This is the front edge of a robot's deck. The deck is framed on all four sides by the same section, 3.3 m for each robot, 400 robots a year. Datum: outer face, lower edge, middle of the length.

- Length 676 mm over the corners, which meet the side pieces square and closed
- Fixed to an upright plate 32 mm behind the outer face, by M5 screws from behind at 0 and ±170 mm, 76 mm up
- A 3 mm lid lies flush with the top, 97 mm up, and starts 34.8 mm in; M3 screws at ±110 mm, 41 mm in
- Two 18 mm guide posts rise behind the outer face, 18 mm in, up to 44 mm high, close to the corners
- It takes knocks from bins and hands

Some 1,300 m of one section a year pays for a die, and an extrusion can hold the outer face, a fixing web and the lid's seat in one piece. The bar of 6063-T6 is mitred at 45 degrees, tapped in a jig and powder coated with the threads plugged, as the coat would jam the screws.

The outer wall is 3 mm thick and has eleven shallow grooves, 5 mm apart; above them the face leans back by 10 mm.

A 5 mm web stands against the upright plate and gives the M5 screws six turns of thread. It ends 57 mm above the lower edge, which leaves 13 mm over the guide posts. Below it the section is open, so the posts can rise behind the wall.

The top border is 24 mm wide and ends 34 mm behind the outer face. Behind it a 4 mm ledge lies 3 mm lower, so the lid sits flush, and the M3 screws thread into that ledge.

The part in FreeCAD (millimetres):

```python
"""Front rim."""

import FreeCAD as App
import Part
from FreeCAD import Vector

DECK_Y = 338
DECK_Z = 398
DECK_TOP = 495
BEVEL_H = 32
BEVEL_IN = 10
BORDER = 34
LID_T = 3
RIBS, RIB_PITCH, RIB_GROOVE, RIB_DEPTH, RIB_FIRST = 11, 5, 2, 1, 8
RIM_WALL, RIM_WEB_AT, RIM_WEB, RIM_WEB_Z, RIM_LEDGE, RIM_LEDGE_T, LID_SCREW_AT, RIM_SCREW_Z = 3, 32, 5, 455, 48, 4, 41, 474
END_RIM_SCREWS = (-170, 0, 170)
END_LID_SCREWS = (-110, 110)

RIM_H = DECK_TOP - DECK_Z


def rim_section():
    """(inward, up) from the lower outer edge."""
    face, under, web_z = RIM_H - BEVEL_H, RIM_H - LID_T, RIM_WEB_Z - DECK_Z
    ribs = [spot for k in range(RIBS) for z in [RIB_FIRST + k * RIB_PITCH]
            for spot in ((0, z - RIB_GROOVE / 2), (RIB_DEPTH, z - RIB_GROOVE / 4), (RIB_DEPTH, z + RIB_GROOVE / 4), (0, z + RIB_GROOVE / 2))]
    return [(0, 1), *ribs, (0, face), (BEVEL_IN, RIM_H), (BORDER, RIM_H), (BORDER, under), (RIM_LEDGE, under), (RIM_LEDGE, under - RIM_LEDGE_T), (RIM_WEB_AT, under - RIM_LEDGE_T),
            (RIM_WEB_AT, web_z), (RIM_WEB_AT - RIM_WEB, web_z), (RIM_WEB_AT - RIM_WEB, under), (BEVEL_IN + RIM_WALL - 0.8, under), (RIM_WALL, face - 0.5), (RIM_WALL, 4),
            (RIM_WALL + 1, 3), (RIM_WALL + 1, 0), (1, 0)]


half = DECK_Y

# The bar runs a little past both ends, which are then mitred at 45 degrees
points = [Vector(-half - 1, y, z) for y, z in rim_section()]
rim = Part.Face(Part.makePolygon(points + points[:1])).extrude(Vector(2 * (half + 1), 0, 0))
corners = [Vector(-half - 1, -1, -1), Vector(half + 1, -1, -1), Vector(0, half, -1)]
mitre = Part.Face(Part.makePolygon(corners + corners[:1])).extrude(Vector(0, 0, RIM_H + 2))
rim = rim.common(mitre)

web_holes = [Part.makeCylinder(5 / 2, RIM_WEB, Vector(x, RIM_WEB_AT - RIM_WEB, RIM_SCREW_Z - DECK_Z), Vector(0, 1, 0))
             for x in END_RIM_SCREWS]
lid_holes = [Part.makeCylinder(3 / 2, RIM_LEDGE_T, Vector(x, LID_SCREW_AT, RIM_H - LID_T - RIM_LEDGE_T))
             for x in END_LID_SCREWS]
rim = rim.cut(web_holes + lid_holes)

result = rim.removeSplitter()
Part.show(result)
```
